- Bends a robot's wrist: it carries the last drive and the gears that lead to it.
- Datum: the wrist centre, with y along the bending axis and x along the tool axis.
- Bending drive: 76 mm output with its face at y = 91, and eight M5 threads on a 62 mm circle. Peak 127 Nm.
- Tool drive: seats at x = 128, looking along x. Pilot 58 mm and 18 mm long, eight M4 screws on a 66 mm circle. Peak 44 Nm, and a pull of 970 N.
- Gear train beyond y = 102: three spur gears at x = 0, 42.5 and 85. The first runs in a 16 mm bearing, the second on a 6 mm stud. The third's shaft runs in a 32 mm sleeve that reaches in to y = 21.
- A mitre pair meets at x = 85, y = 0, and runs in grease.
- Over the gears: a grease shroud on eight M3 screws, at x = 1, 21, 64 and 84, z = ±24.5, and a cover on two M5 screws from behind, at x = 50, z = ±37. Two M5 plugs at x = 58, z = ±17 serve the train's grease, and an M5 set screw at y = 50 holds the sleeve.
- Keep clear of a fixed barrel, 55 mm in radius round the y axis, from y = -74 to 87. Travel is ±130°.
- Keep clear of the barrel's neck too, at both ends of the travel. With the wrist straight it runs along -x, and is 37 mm in radius at x = -58, 41 mm at -88 and 48 mm at -114.
- Mastering gauge of the bending axis: an M8 cartridge that seats at x = 63, y = -50 and looks at a notch in the barrel, which is 50 mm in radius there.
- Spray and dust. Yearly need: 100.

The two drives stand square to each other, so the part is an elbow: a flat web beside the barrel and a hollow column down to the tool axis. It is a cored sand casting in ductile iron.

The web is 14 mm thick and teardrop-shaped, with a radius of 55 mm at the bending axis and 38 mm at the far end. A 3 mm pilot centres it on the drive, and eight sunk M5 screws hold it. At 127 Nm each sees about 510 N sideways.

The gears need true centres. The 16 mm bearing bore, the stud hole and the 32 mm sleeve bore are therefore all machined from the same face, and the two shaft seats are bored in one set-up. The column starts about 59 mm from the bending axis and so clears the barrel. It passes the neck by only about 2 mm at ±130°: its nearest point, at x = 67 and 19 mm off the tool axis, is then 67 sin 50° - 19 cos 50° = 39 mm from the neck's axis, and the neck is 37 mm in radius there. Both faces are as cast, so each housing must be checked there from the bending axis after machining, and ground if it stands over 1 mm proud. The wall is 11 mm thick at that point and can spare it. A threaded port with a flat for its sealing ring opens into the mitre room for changing the grease.

CAD program (CadQuery, mm):

```python
"""Swivel housing. A5 is the bending drive and its axis, A6 the tool drive."""

import math
import cadquery as cq

DRAFT = 1.2
LEAN = math.tan(math.radians(DRAFT))
FLOAT = 0.01
SLIP = 0.04
GAUGE_REACH = 11.5
GAUGE_GAP = 1.5
LEAD_IN = 0.5
A5_GAUGE_Y = -50
CAP_R = 50
SWIVEL_BACK = 88
SWIVEL_FACE = 102
SWIVEL_R, SWIVEL_END_X, SWIVEL_END_R = 55, 75, 38
SWIVEL_TEETH, IDLER_TEETH = 35, 50  # module 1
KNEE_X = SWIVEL_TEETH + IDLER_TEETH
A6_SEAT_X = 128
X, Y, Z = cq.Vector(1, 0, 0), cq.Vector(0, 1, 0), cq.Vector(0, 0, 1)


def facing(normal, x=0, y=0, z=0):
    """The plane through a point that looks along a normal; its x is the piece's x, or its y on a plane across x."""
    return cq.Plane((x, y, z), Y if abs(normal.x) > 0.99 else X, normal)


def seat(plane, d, depth):
    """A round recess in a plane, bored to fit and with a lead-in."""
    bore = cq.Workplane(plane).circle(d / 2).extrude(-depth)
    lead_in = cq.Solid.makeCone(d / 2 + LEAD_IN, d / 2, LEAD_IN, plane.origin, plane.zDir * -1)
    return bore.union(cq.Workplane(obj=lead_in))


A5_HUB_D, A5_HUB_CIRCLE = 76, 62
A6_PILOT_D, A6_PILOT_LENGTH, A6_CASE_CIRCLE = 58, 18, 66
GEAR_FACE, A6_SEAT = facing(Y, y=SWIVEL_FACE), facing(X, A6_SEAT_X)
COVER_POINTS = ((50, -37), (50, 37))
KNEE_BORE, A5_GAUGE_X = 32, CAP_R + GAUGE_GAP + GAUGE_REACH

# the plate: a band round two circles, with a drafted back
c = (SWIVEL_R - SWIVEL_END_R) / SWIVEL_END_X
s = math.sqrt(1 - c**2)
plate = (
    cq.Workplane("XZ", origin=(0, SWIVEL_FACE, 0))
    .moveTo(SWIVEL_R * c, SWIVEL_R * s)
    .threePointArc((-SWIVEL_R, 0), (SWIVEL_R * c, -SWIVEL_R * s))
    .lineTo(SWIVEL_END_X + SWIVEL_END_R * c, -SWIVEL_END_R * s)
    .threePointArc((SWIVEL_END_X + SWIVEL_END_R, 0), (SWIVEL_END_X + SWIVEL_END_R * c, SWIVEL_END_R * s))
    .close()
    .extrude(SWIVEL_FACE - SWIVEL_BACK)
)
edge = SWIVEL_BACK + 60 * LEAN
back = (
    cq.Workplane("YZ")
    .polyline([(edge, -60), (SWIVEL_BACK, 0), (edge, 60), (80, 60), (80, -60)])
    .close()
    .extrude(130, both=True)
)
plate = plate.cut(back)

# the arm, blended into the plate
arm = (
    cq.Workplane(facing(Y, KNEE_X))
    .ellipse(24.5, 24)
    .workplane(offset=30)
    .ellipse(24.5, 27)
    .workplane(offset=30)
    .ellipse(24.5, 31)
    .workplane(offset=SWIVEL_BACK + 2 - 60)
    .ellipse(24.5, 32)
    .loft()
)
joint = cq.selectors.BoxSelector((55, SWIVEL_BACK - 1, -37), (112, SWIVEL_BACK + 2, 37), boundingbox=True)
blank = plate.union(arm).edges(joint).fillet(2.5)

# the knee, round the axis of A6
knee = (
    cq.Workplane(cq.Plane((0, 0, 0), (0, -1, 0), (0, 0, 1)))
    .moveTo(6, KNEE_X - 26)
    .spline([(19, KNEE_X - 18), (26.5, KNEE_X), (34, 100), (38, 112)], includeCurrent=True)
    .lineTo(38, A6_SEAT_X)
    .lineTo(0, A6_SEAT_X)
    .lineTo(0, KNEE_X - 26)
    .close()
    .revolve(360, (0, 0, 0), (0, 1, 0))
)

# a round boss for the grease plug
GREASE_PLUG = facing(-Y, KNEE_X + 2, -35)
boss = cq.Solid.makeCone(17 / 2, 17 / 2 + 16 * math.tan(math.radians(3)), 16, GREASE_PLUG.origin, Y)

x, y = A5_GAUGE_X, A5_GAUGE_Y  # holds the gauge of A5
lug_outline = (
    cq.Sketch()
    .polygon([
        (x - 7, y - 8), (x, y - 8), (x, y + 10), (x + 11, y + 16), (x + 11, -10),
        (x, -10), (x, -24), (x - 7, y + 12), (x - 7, y - 8),
    ])
    .vertices()
    .fillet(1.5)
)
lug = cq.Workplane("XY").placeSketch(lug_outline).extrude(7, both=True, taper=DRAFT)

part = blank.union(knee).union(cq.Workplane(obj=boss)).union(lug)

# A5 pilot and screws
part = part.cut(seat(facing(-Y, y=SWIVEL_BACK), A5_HUB_D + SLIP, 3))
part = (
    part.copyWorkplane(cq.Workplane(GEAR_FACE))
    .polarArray(A5_HUB_CIRCLE / 2, 180 / 8, 360, 8)
    .cboreHole(5.5, 9, 5.5)
)

# bearing seat and bore
part = part.copyWorkplane(cq.Workplane(GEAR_FACE)).pushPoints([(0, 0)]).hole(14)
part = part.cut(seat(GEAR_FACE, 16 + FLOAT, 6.5))

# stud hole
part = part.copyWorkplane(cq.Workplane(GEAR_FACE)).pushPoints([(KNEE_X / 2, 0)]).hole(6)

# sleeve hole and seat
part = (
    part.copyWorkplane(cq.Workplane(GEAR_FACE))
    .pushPoints([(KNEE_X, 0)])
    .hole(KNEE_BORE - 2, SWIVEL_FACE + 16)
)
part = part.cut(seat(facing(Y, KNEE_X, SWIVEL_FACE), KNEE_BORE, SWIVEL_FACE - 23))

# cover screws
part = (
    part.copyWorkplane(cq.Workplane(facing(-Y, y=SWIVEL_BACK)))
    .pushPoints(COVER_POINTS)
    .cboreHole(5.5, 9, 5.5)
)

# shroud screws, M3
for width in (83, 43):
    part = (
        part.copyWorkplane(cq.Workplane(facing(Y, KNEE_X / 2, SWIVEL_FACE)))
        .rarray(width, 49, 2, 2)
        .cboreHole(2.5, 3, 6.5, 8.5)
    )

# A6 reducer seat, mitre room and case screws, M4
part = part.cut(seat(A6_SEAT, A6_PILOT_D, A6_PILOT_LENGTH + 1))
part = (
    part.copyWorkplane(cq.Workplane(A6_SEAT))
    .pushPoints([(0, 0)])
    .hole(KNEE_BORE, A6_SEAT_X - KNEE_X)
)
part = (
    part.copyWorkplane(cq.Workplane(A6_SEAT))
    .polarArray(A6_CASE_CIRCLE / 2, 180 / 8, 360, 8)
    .cboreHole(3.3, 4, 9, 12)
)

# sleeve screw
part = part.copyWorkplane(cq.Workplane(facing(Z, KNEE_X, 50, 30))).pushPoints([(0, 0)]).hole(5, 15)

# train plugs
part = (
    part.copyWorkplane(cq.Workplane(GEAR_FACE))
    .pushPoints([(58, -17), (58, 17)])
    .hole(5, SWIVEL_FACE - SWIVEL_BACK)
)

# grease plug, M10 x 1, with a face for the sealing ring
part = part.copyWorkplane(cq.Workplane(GREASE_PLUG)).pushPoints([(0, 0)]).cboreHole(9, 10, 11, 20)
part = part.copyWorkplane(cq.Workplane(GREASE_PLUG)).pushPoints([(0, 0)]).hole(19, 2)

# the thread of the A5 gauge cartridge, through its lug
part = (
    part.copyWorkplane(cq.Workplane(facing(X, A5_GAUGE_X, A5_GAUGE_Y)))
    .pushPoints([(0, 0)])
    .hole(8, 12)
)

result = part
```
